A driver in work gloves frees a coupler's latch by pressing this part with 10 to 22 N, and when the latch is shut it must stand out where he can see it. It screws onto a rod with an M5 x 0.8 stub 9 mm long, whose 6 mm shoulder lies 7.0 mm below the rim of a housing when pressed home. The housing is a 19 mm hexagon with a recess 13 mm wide and 7.35 mm deep; the part moves 4.6 mm outward from there, must stop on the rim when pressed, and should keep dirt out of the recess. It sees rain, mud and frost. Yearly need: 5,000.

A gloved thumb wants a broad, smooth face, so the button is a 30 mm dome, 7 mm high with a 1 mm rim. It overhangs the hexagon's corners by 4 mm and covers the recess.

Below the dome a 12.7 mm hub reaches down 7 mm to the rod's shoulder. It leaves 0.35 mm over the recess's floor, so the dome and not the hub stops on the housing. With the button fully out, 2.4 mm of hub is still in the recess.

The thread is tapped 10.3 mm deep for the 9 mm stub, and about 1.6 mm of metal remains over the drill's point.

It is turned from 6061-T6 bar in one piece. Anodising gives the red colour and protects it outdoors, with no paint for a thumb to wear off.

CAD program (OpenSCAD, mm):

```openscad
// Button. Z points outward along the rod. The housing's rim is at z = HOUSING_TOP, 24.35 mm above the origin,
// which lies in the inner face of the 6.35 mm plate that the housing is screwed into.

$fn = 96;
eps = 0.01;

PLATE_T = 6.35;
HOUSING_TOP = PLATE_T + 18;
DOME_D = 30;
DOME_H = 7;
DOME_RIM = 1;
DOME_Z = HOUSING_TOP;
HUB_D = 12.7;
HUB_Z = DOME_Z - 7;
HUB_TAP_DEPTH = 10.3;
HUB_DRILL_DEPTH = 11.6;
ROD_THREAD = 5;
ROD_PITCH = 0.8;

// Two points of a turned outline, from an end face onto diameter d. c is negative in a bore.
function chamfered(d, z, c, inward) = [[d - 2 * c, z], [d, z + inward * abs(c)]];

// A blind hole down from z = 0, with the drill's point and its thread.
module drilled(d, depth, thread, thread_depth) {
    outline = [
        [0, eps], [thread, eps], [thread, -thread_depth], [d, -thread_depth],
        [d, -depth], [0, -depth - d / 2 / tan(70)]
    ];
    rotate_extrude()
        polygon([for (p = outline) [p[0] / 2, p[1]]]);
}

BUTTON_HUB = concat(
    chamfered(HUB_D, HUB_Z, 0.4, 1),
    [[HUB_D, DOME_Z]],
    chamfered(DOME_D, DOME_Z, 0.3, 1),
    [[DOME_D, DOME_Z + DOME_RIM]]
);
DOME_R = (pow(DOME_D / 2, 2) + pow(DOME_H - DOME_RIM, 2)) / (2 * (DOME_H - DOME_RIM));
DOME_ANGLE = asin(DOME_D / 2 / DOME_R); // from the crown to the rim
DOME_STEPS = 24;

module button() {
    difference() {
        rotate_extrude()
            polygon(concat(
                [[0, HUB_Z]],
                [for (p = BUTTON_HUB) [p[0] / 2, p[1]]],
                [for (i = [DOME_STEPS - 1 : -1 : 0])
                    let (a = DOME_ANGLE * i / DOME_STEPS)
                    [DOME_R * sin(a), DOME_Z + DOME_H - DOME_R * (1 - cos(a))]]
            ));
        translate([0, 0, HUB_Z])
            rotate([180, 0, 0])
                drilled(ROD_THREAD - ROD_PITCH, HUB_DRILL_DEPTH, ROD_THREAD, HUB_TAP_DEPTH);
    }
}

button();
```
